- Moving contact of a 20 A switch pole. It joins two fixed contacts, and opens both at once.
- Contact tips: two silver rivets with 2 mm shanks and 4 mm heads, 8 mm either side of the centre.
- Carrier: a plastic follower with a 2.6 mm peg through the centre, on which the part must tilt freely so that both tips land. Cheeks 11.2 mm apart keep it from turning.
- Spring: 4 mm outside, round the peg, pressing with 5.6 N when closed.
- Chamber: 24 mm long.
- Worst load: both tips welded fast, while the follower, 4 mm wide along the part, pushes the middle with an estimated 660 N to tear them open.
- Arcs at each opening. 30,000 a year.

Both tips and the peg lie in one line, so a flat bar does the job: 23 x 11 x 2 mm brass C260, pierced and blanked in a die, tumbled and silver plated. The corners are rounded to 2 mm.

The width follows from the cheeks, with 0.2 mm of play. The length leaves 3.5 mm beyond each tip's centre and 0.5 mm to the chamber at each end. The centre hole is 2.8 mm on a 2.6 mm peg, so that the bar can tilt until both tips bear.

The welded case sets the thickness. Half of 660 N acts at each tip, 6 mm outside the follower's edge, which makes 1980 N mm. Across the peg hole the section modulus is 8.2 x 2² / 6 = 5.5 mm³, so the stress is about 360 MPa. That calls for hard-rolled strip, which a part without bends allows.

Current is no problem: 16.4 mm² carries 1.2 A/mm².

The part in CadQuery (millimetres):

```python
"""Bridge."""

import cadquery as cq

CONTACT_T = 2
TIP_Y = 8
TIP_EDGE = 3.5
RIVET_HOLE = 2.1
BRIDGE_L, BRIDGE_W, BRIDGE_T, BRIDGE_ROUND, BRIDGE_HOLE = 2 * (TIP_Y + TIP_EDGE), 11, CONTACT_T, 2, 2.8

bridge = (
    cq.Workplane("XY")
    .rect(BRIDGE_L, BRIDGE_W)
    .extrude(BRIDGE_T)
    .edges("|Z")
    .fillet(BRIDGE_ROUND)
)
bridge = bridge.cut(cq.Workplane("XY").circle(BRIDGE_HOLE / 2).extrude(BRIDGE_T))
bridge = bridge.cut(
    cq.Workplane("XY")
    .pushPoints([(-TIP_Y, 0), (TIP_Y, 0)])
    .circle(RIVET_HOLE / 2)
    .extrude(BRIDGE_T)
)

result = bridge
```
